This arm carries an ultrasonic sensor low behind a field robot's right rear wheel. It hangs from the equipment box's rear corner panel, which is vertical.

Datum: the middle of that panel's outer face, level with the box's underside. u runs along the panel toward the robot's side, z is up.

- One M5 screw point is available, at u = 38, z = 15. The box's underside is free for 30 mm behind the panel's face.
- The sensor's holder is centred at u = -41, z = -221. Two 2.9 mm tapping screws hold it, 5 mm above and below, and it looks away from the panel.
- The tyre carries mud on the inner side. At the sensor, keep the arm at least 15 mm out from the panel's plane.

The sensor may take a 50 N knock square to the panel. The arm must not swing round its single screw. We make ten a year. If you choose to print it, our printer's bed is shorter than 260 mm.

The screw and the sensor are 79 mm apart sideways, so the arm is a crank: a 24 mm wide head, an 18 mm high bar under the box, and a 15 mm wide leg that slants to the sensor at 13 degrees. All of it is one flat shape, 14 mm thick, in PETG.

Printed solid and lying flat, its layers run along the leg. The knock bends the leg's top with 50 x 195 / 490 = 20 MPa, under half of what PETG bears that way. The bar's twist, about 13 MPa of shear, is still to be tested. At 260 mm the arm is longer than the bed, so it is turned by 60 degrees to lie across it.

A wedge on the back lies flat on the panel while the arm leans out by 5 degrees. That puts it some 22 mm clear at the sensor. A 14 mm ledge hooks under the box and keeps the arm from turning on its screw.

CAD program (CadQuery, mm):

```python
"""Right rear arm."""

import math
import cadquery as cq

CLEAR = {2: 2.4, 3: 3.4, 4: 4.5, 5: 5.5, 6: 6.6, 8: 9}  # clearance holes, ISO 273 medium
PILOT = {2.2: 1.7, 2.9: 2.3}  # holes for tapping screws in PETG
profile = 30
half = profile / 2
box_z = 347
arm_at = 38
arm_w = 15
head_w = 24
head_t = 14
head_top = 372
ledge_l, ledge_root, ledge_tip = 14, 16, 6  # it keeps an arm from turning on its screw
crank_top, crank_h, crank_at, crank_lean, crank_end, rear_sonar_z = 337, 18, 8, 13, 112, 124
rear_splay = 5  # the rear arms stand off from their cheeks, the box's corner panels, clear of the mud on the tyres
bed_turn = 60  # the rear arms are longer than the printer's bed, and lie across its diagonal
holder_screws = ((0, -5), (0, 5))


def splayed(body):
    """Lean a body from the cheek's frame into that of the arm's flat front."""
    return body.rotate((0, head_top, 0), (1, head_top, 0), rear_splay)


def leg_x(z):
    """The middle of a rear arm's leg, along its cheek."""
    return crank_at - (crank_top - z) * math.tan(math.radians(crank_lean))


def ledge(top):
    """An arm's ledge, as (reach behind the arm, height)."""
    return [(0, top - ledge_root), (ledge_l, top - ledge_tip), (ledge_l, top), (0, top)]


def make_left_rear_arm():
    """A flat crank, with a wedge on its back that lies on the cheek. In the turned plane, x points toward the cheek's outer end and y up along the arm.
    Heights on the cheek count from the ground: the box's underside is at 347. The flat front faces up here, and goes down on the printer's bed.
    This is the left arm; the right one is its mirror image, made below."""
    under, outer, inner, r = crank_top - crank_h, arm_at + head_w / 2, arm_at - head_w / 2, 2.5
    wedge = [*ledge(box_z), (0, head_top - 2 * r), (-head_t / 2, head_top - 2 * r), (-head_t / 2, box_z - ledge_root)]

    crank = (
        cq.Workplane("XY")
        .polyline([
            (leg_x(crank_end) - arm_w / 2, crank_end), (leg_x(crank_end) + arm_w / 2, crank_end), (leg_x(under) + arm_w / 2, under), (outer, under),
            (outer, head_top), (inner, head_top), (inner, crank_top), (crank_at - arm_w / 2, crank_top),
        ])
        .close()
        .extrude(head_t)
        .edges("|Z")
        .fillet(r)
    )
    pilots = (
        cq.Workplane("XY")
        .pushPoints([(leg_x(rear_sonar_z) + x, rear_sonar_z + y) for x, y in holder_screws])
        .circle(PILOT[2.9] / 2)
        .extrude(head_t)
    )
    back = (
        cq.Workplane("YZ")
        .workplane(offset=arm_at)
        .polyline([(z, -reach) for reach, z in wedge])
        .close()
        .extrude(head_w / 2, both=True)
    )
    screw = cq.Workplane("XY", origin=(arm_at, box_z + half, 0)).circle(CLEAR[5] / 2).extrude(head_t)
    screw_head = cq.Workplane("XY", origin=(arm_at, box_z + half, head_t)).circle(10 / 2).extrude(head_t)

    arm = crank.cut(pilots).union(splayed(back)).cut(splayed(screw)).cut(splayed(screw_head))
    return arm.rotate((0, 0, 0), (0, 0, 1), bed_turn)


result = make_left_rear_arm().mirror("YZ")
```
